- Ballast that keeps the front roller of a two-wheel-drive toy car on the floor. Starting torque lifts the nose with 6.8 mN m, and the car's other weight only just balances that. Add at least 3.5 mN m about the axle.
- Datum: floor under the axle's middle; x left, y back, z up, in mm.
- Seat: the flat, closed top of the roller holder's pocket, at z 14. One 1.7 screw comes down through the piece at (0, −37.6); its head, 1.4 high, has room above z 21.
- Room: x within ±8.3, up to z 21, back to y −30.6. In front the shell is an arc of radius 20.4 about (0, −29).
- Two posts for a circuit board stand in this room, from x ±6.4 outward, y −42.1 to −38.9.
- Indoor use, some damp. 200,000 a year.

The room is small, so density decides. An aluminium block of this size would weigh about 4 g and add 1.7 mN m, half of what is needed. Sintered steel gives about 1,570 mm³ × 6.8 mg = 10.7 g. Its middle lies 40 mm ahead of the axle, so it adds 10.7 g × 9.81 × 40 mm = 4.2 mN m.

The piece has one constant outline, 15.2 × 17.4 mm, and is 6.4 mm high. It can therefore be pressed between flat punches, with a core rod for the 2 mm screw hole, and needs no machining. Its top at z 20.4 stays under the limit.

The front corners are rounded by 3.5 mm to follow the shell. Two notches, 1.4 mm deep and 3.6 mm long, pass the posts. The other outside corners have 0.6 mm rounds. It is blackened against rust.

CAD program (CadQuery, mm):

```python
"""Nose weight. Its underside lies on z = 0, which is z 14 in the car; x and y are the car's."""

import cadquery as cq

RIB = 1.0
PLAY = 0.05  # round a piece that is only located
SCREW_D = 1.7
SCREW_PLAY = 0.2
CLEAR_D = SCREW_D + SCREW_PLAY
BOARD_T = 1.0
HOLDER_SCREW_Y = -37.6
WEIGHT_HALF = 7.6
WEIGHT_FRONT_Y = -48.6
WEIGHT_REAR_Y = -31.2
WEIGHT_H = 6.4
FRONT_W = 14.4
FRONT_Y = -40
SLOT_DEPTH = 0.7


def make_nose_weight():
    # Keeps the front roller down when the car starts with two cat teasers, 6 g together, hung on its tail; two notches fit round the circuit board's posts
    notches = (
        cq.Workplane("XY")
        .pushPoints([(s * WEIGHT_HALF, FRONT_Y - BOARD_T / 2) for s in (-1, 1)])
        .rect(2 * (WEIGHT_HALF - FRONT_W / 2 + SLOT_DEPTH + 0.3), BOARD_T + 2 * RIB + 0.6)
        .extrude(WEIGHT_H)
        .edges("|Z")
        .fillet(0.3)
    )
    return (
        cq.Workplane("XY")
        .center(0, (WEIGHT_FRONT_Y + WEIGHT_REAR_Y) / 2)
        .rect(2 * WEIGHT_HALF, WEIGHT_REAR_Y - WEIGHT_FRONT_Y)
        .extrude(WEIGHT_H)
        .edges("|Z and <Y")
        .fillet(3.5)
        .cut(notches)
        .edges("|Z")
        .filter(lambda e: abs(e.Center().x) > WEIGHT_HALF - 0.01 and e.Center().y > WEIGHT_FRONT_Y + 4)
        .fillet(0.6)
        .faces(">Z")
        .workplane(origin=(0, HOLDER_SCREW_Y, 0))
        .hole(CLEAR_D + 2 * PLAY)
    )


result = make_nose_weight()
```
